Both axes of a pan-tilt camera head need a wheel driven by a hardened steel worm. The worm has one right-hand start, module 0.6, 9 mm pitch diameter and a 3.8° lead angle, and its axis lies 22.54 mm from the wheel's. It turns at 150 rpm when the axis moves at 15°/s. The wheel sits loose on a 14.96 mm shaft seat, between two flat steel friction plates that cannot turn on the shaft. These are 31.5 mm outside and 2 mm thick, and a spring presses them together with 1400 N. When somebody forces the camera, the wheel must slip between them at 3.7 N m. Worm and plates share one grease. At two per camera, that makes 300 wheels a year.

150 rpm at the worm and 2.5 rpm at the axis make 60 teeth. At module 0.6 the pitch diameter is 36.08 mm, which with the 9 mm worm gives the 22.54 mm centres.

The wheel is phosphor bronze, which runs well against a hard worm. It is turned from bar and hobbed straight across at the worm's lead angle. A throat would spread the contact, but needs a plunge set-up; running in has to do that work, and wear must be tested.

The rim is 6 mm wide and the web 3 mm. The friction plates lie in 32 mm recesses 1.5 mm deep and stand 0.5 mm proud, so the spring squeezes web and plates, never the rim. About 1.3 mm of metal remains between recess and tooth root.

At slip the teeth carry 3.7 N m / 18 mm = 205 N. Spread over the full width, that is 205 / (6 × 0.6 × 0.42) = 136 MPa in bending, less than half the yield of hard-drawn phosphor bronze bar, roughly 300 MPa. But a new wheel touches its worm only near the middle. If some 3 mm of tooth, about twice its height, takes the load, that is 205 / (3 × 0.6 × 0.42) = 271 MPa, with hardly any margin. So the wheel must be run in under light load before the clutch is set to 3.7 N m.

The model, in CadQuery:

```python
"""Worm wheel. Hobbed straight across and then run in against its hard worm, in place of a plunge-hobbed throat."""

from math import acos, asin, atan, cos, degrees, pi, radians, sin, tan
import cadquery as cq

MODULE, WHEEL_TEETH, WHEEL_W, BACKLASH = 0.6, 60, 6, 0.03
WORM_D = 9
LEAD_ANGLE = degrees(asin(MODULE / WORM_D))
SEAT_D = 15
WHEEL_WEB = 3
WHEEL_RECESS_D = 32
BORE_CHAMFER, RECESS_CHAMFER = 0.3, 0.2


def polar(r, angle):
    return r * cos(radians(angle)), r * sin(radians(angle))


def gear(teeth, helix=0.0):
    """Involute teeth of 20 degrees, the first on +x."""
    r = MODULE * teeth / 2 / cos(radians(helix))
    pressure = atan(tan(radians(20)) / cos(radians(helix)))
    base, root, tip = r * cos(pressure), r - 1.25 * MODULE, r + MODULE
    involute = lambda a: tan(a) - a
    half = lambda at: degrees(pi / 2 / teeth - BACKLASH / 2 / r + involute(pressure) - involute(acos(min(base / at, 1))))
    profile = cq.Workplane("XY").moveTo(*polar(root, -half(root)))
    for k in range(teeth):
        a = 360 * k / teeth
        if k:
            profile = profile.lineTo(*polar(root, a - half(root)))
        profile = (
            profile.threePointArc(polar(r, a - half(r)), polar(tip, a - half(tip)))
            .lineTo(*polar(tip, a + half(tip)))
            .threePointArc(polar(r, a + half(r)), polar(root, a + half(root)))
        )
    return profile.close()


def wheel_side(side):
    """Bore and recess; a clutch plate lies on the web."""
    bore_r, recess_r = SEAT_D / 2, WHEEL_RECESS_D / 2
    web, face = WHEEL_WEB / 2, WHEEL_W / 2
    return [
        (bore_r, side * (web - BORE_CHAMFER)),
        (bore_r + BORE_CHAMFER, side * web),
        (recess_r, side * web),
        (recess_r, side * (face - RECESS_CHAMFER)),
        (recess_r + RECESS_CHAMFER, side * face),
    ]


WHEEL_LEAD = pi * MODULE * WHEEL_TEETH / sin(radians(LEAD_ANGLE))

twist = 360 * WHEEL_W / 2 / WHEEL_LEAD
profile = gear(WHEEL_TEETH, LEAD_ANGLE)
ends = [
    profile.rotate((0, 0, 0), (0, 0, 1), side * twist).translate((0, 0, side * WHEEL_W / 2)).val()
    for side in (-1, 1)
]
teeth = cq.Workplane(obj=cq.Solid.makeLoft(ends, True))

opening = (
    cq.Workplane("XZ")
    .polyline([(0, -WHEEL_W / 2), *wheel_side(-1)[::-1], *wheel_side(1), (0, WHEEL_W / 2)])
    .close()
    .revolve(360, (0, 0), (0, 1))
)

result = teeth.cut(opening)
```
